- Joins a ring-shaped motor rotor, brake and encoder to a hollow reducer, in a robot's forearm drive.
- Datum: the reducer's input face; distances rearward, in mm.
- Reducer input: Ø54 spigot, 6.6 long, with six M4 threads on Ø45.
- Rotor ring: bore 62, from 2.5 to 21.5, bonded on with retaining compound.
- Ball bearing 35 × 47 × 7, from 34.5 to 41.5.
- Brake hub from 44 to 56 and encoder ring from 65.5 to 73.5, both with bore 35 and two flats 32 apart.
- A Ø26 cable tube runs through everything and must not be touched.
- About 2.5 N m, from motor or brake, at 2,800 rpm.
- Closed dry housing. 200 a year.

With only 2.5 N m to carry, stress is no issue. What counts is that rotor, bearing and encoder run true to each other round a hole for the cable tube. So the shaft is one piece of C45, with its seats turned on a common axis.

The bore is Ø28, which leaves 1 mm round the tube. In front a Ø54 recess centres the shaft on the reducer, and a Ø66 collar stops the rotor ring at 2.5 mm. Behind the rotor's seat the shaft steps down to Ø37.5. The six M4 screws go in from there, through 24.5 mm of steel.

The bearing seat is Ø35.01, a light press fit. Beyond it the shaft is a little under 35, so brake hub and encoder slide on. Two flats are milled there, 31.96 apart, and turn both without keys. That leaves a 2 mm wall over the bore, where a 5 mm deep keyway would have cut through.

The model, in FreeCAD:

```python
"""Rotor shaft. The reducer's input face is at z = -29.5, and rearward is -Z."""

import math
import FreeCAD as App
import Part
from FreeCAD import Vector


def polar(r, degrees, centre=(0, 0)):
    return (centre[0] + r * math.cos(math.radians(degrees)), centre[1] + r * math.sin(math.radians(degrees)))


def chamfered(profile):
    """Corners (d, z) or (d, z, chamfer) of a turned section, with each chamfer drawn out as two corners."""
    out = []
    for k, (d, z, *size) in enumerate(profile):
        for other in (profile[k - 1], profile[(k + 1) % len(profile)]) if size else ():
            step = size[0] / math.hypot((other[0] - d) / 2, other[1] - z)
            out.append((d + (other[0] - d) * step, z + (other[1] - z) * step))
        out += [] if size else [(d, z)]
    return out


def half_section(profile):
    """The face of a turned piece, from corners (diameter, z)."""
    points = [Vector(0, d / 2, z) for d, z in chamfered(profile)]
    return Part.Face(Part.makePolygon(points + points[:1]))


def bolt_circle(d, count, start=0, centre=(0, 0)):
    return [polar(d / 2, start + 360 * k / count, centre) for k in range(count)]


CLEARANCE = {3: 3.4, 4: 4.5, 5: 5.5, 6: 6.6, 8: 9, 10: 11}
PLAY = 0.04
TIGHT = 0.02  # on the shaft, at press fits

STATOR_SEAT = -34
SHIELD_BACK = -73
BRAKE_4_LONG = 20
ENCODER_4_LONG = 14
INPUT_4 = bolt_circle(45, 6)
ROTOR_END = SHIELD_BACK - BRAKE_4_LONG - ENCODER_4_LONG + 2
ROTOR_FLATS = 32
ROTOR_SHAFT = [(28, -29.5), (54, -29.5), (54, -26, 0.5), (66, -26, 0.5), (66, STATOR_SEAT + 2), (62 - PLAY, STATOR_SEAT + 2), (62 - PLAY, -54, 0.5), (37.5, -54), (37.5, SHIELD_BACK + 9),
               (35 + TIGHT / 2, SHIELD_BACK + 9), (35 + TIGHT / 2, SHIELD_BACK + 2), (35 - PLAY, SHIELD_BACK), (35 - PLAY, ROTOR_END, 0.5), (28, ROTOR_END, 0.5)]

piece = half_section(ROTOR_SHAFT).revolve(Vector(0, 0, 0), Vector(0, 0, 1), 360)

holes = [Part.makeCylinder(CLEARANCE[4] / 2, 24.5, Vector(x, y, -29.5), Vector(0, 0, -1)) for x, y in INPUT_4]

flat = (ROTOR_FLATS - PLAY) / 2
flats = [Part.makeBox(64, 45 - flat, SHIELD_BACK - 0.5 - ROTOR_END, Vector(-32, y, ROTOR_END)) for y in (flat, -45)]

result = piece.cut(holes + flats)
Part.show(result)
```
